The rearmost crossbar of a suction gripper, 20 mm wide and 30 mm high, carries a shield that people may bump or push with about 100 N. Design a stiffener to lie on top of it, between two side members that are 40 mm high and stand 520 mm apart. The crossbar has two M6 threads for it, 180 mm to either side of the middle. The gripper hangs on a lift, so every gram counts. We need five a year.

A push on the shield bends the crossbar across its thin side, where it has only 20,000 mm⁴. A 40 x 40 x 3 mm aluminium tube adds about 95,000 mm⁴ in that direction, weighs about 0.6 kg and is as high as the side members.

It is sawn to 518 mm, which leaves 1 mm at each end, so it drops in between the side members without fitting. At both screw places the top wall has an 11 mm hole and the bottom wall one of 6.6 mm. The M6 head passes through the first and clamps the bottom wall alone, so tightening can't crush the tube. The holes are drilled in a jig and the bar is anodised.

The model, in build123d:

```python
"""End bar."""

from build123d import *

WALL = 3
SIDE_BAR = 40
SIDE_X = 280
REAR_BAR_X = (-180, 180)
THREAD = {4: (0.7, 4.5, 8, 7, 3, 7, 3.2), 5: (0.8, 5.5, 9.5, 8.5, 4, 8, 4.7), 6: (1, 6.6, 11, 10, 5, 10, 5.2),
          8: (1.25, 9, 14, 13, 6, 13, 6.8), 10: (1.5, 11, 18, 16, 8, 16, 8.4)}
CLEAR = {d: row[1] for d, row in THREAD.items()}
X, Y, Z = Vector(1, 0, 0), Vector(0, 1, 0), Vector(0, 0, 1)
CUT = Mode.SUBTRACT
LOW = (Align.CENTER, Align.CENTER, Align.MIN)


def facing(spots, way):
    """Places at the spots, each with its z axis along way."""
    return [Location(Plane(spot, x_dir=Y if abs(way.X) > 0.9 else X, z_dir=way)) for spot in spots]


def pair(pitch, middle=0):
    return (middle - pitch / 2, middle + pitch / 2)


def bosses(spots, way, d, length, mode=Mode.ADD):
    with Locations(*facing(spots, way)):
        Cylinder(d / 2, length, align=LOW, mode=mode)


def holes(spots, way, d, depth):
    bosses(spots, way, d, depth, CUT)


def counterbored(spots, way, d, depth, sink):
    holes(spots, way, CLEAR[d], depth)
    holes(spots, way, THREAD[d][2], sink)


def across(way, at):
    """The sketch plane square to an axis: (y, z) for X, (x, z) for Y, (x, y) for Z."""
    return Plane.YZ.offset(at) if way.X else Plane.XZ.offset(-at) if way.Y else Plane.XY.offset(at)


def tube(way, w, h, wall, span):
    """Rectangular hollow section, 2 mm radius inside."""
    with BuildSketch(across(way, span[0])) as outline:
        RectangleRounded(w, h, wall + 2)
        RectangleRounded(w - 2 * wall, h - 2 * wall, 2, mode=CUT)
    extrude(outline.sketch, span[1] - span[0], dir=way)


with BuildPart() as part:
    tube(X, SIDE_BAR, SIDE_BAR, WALL, pair(2 * SIDE_X - SIDE_BAR - 2))
    counterbored([(x, 0, SIDE_BAR / 2) for x in REAR_BAR_X], -Z, 6, SIDE_BAR, WALL)

result = part.part
```
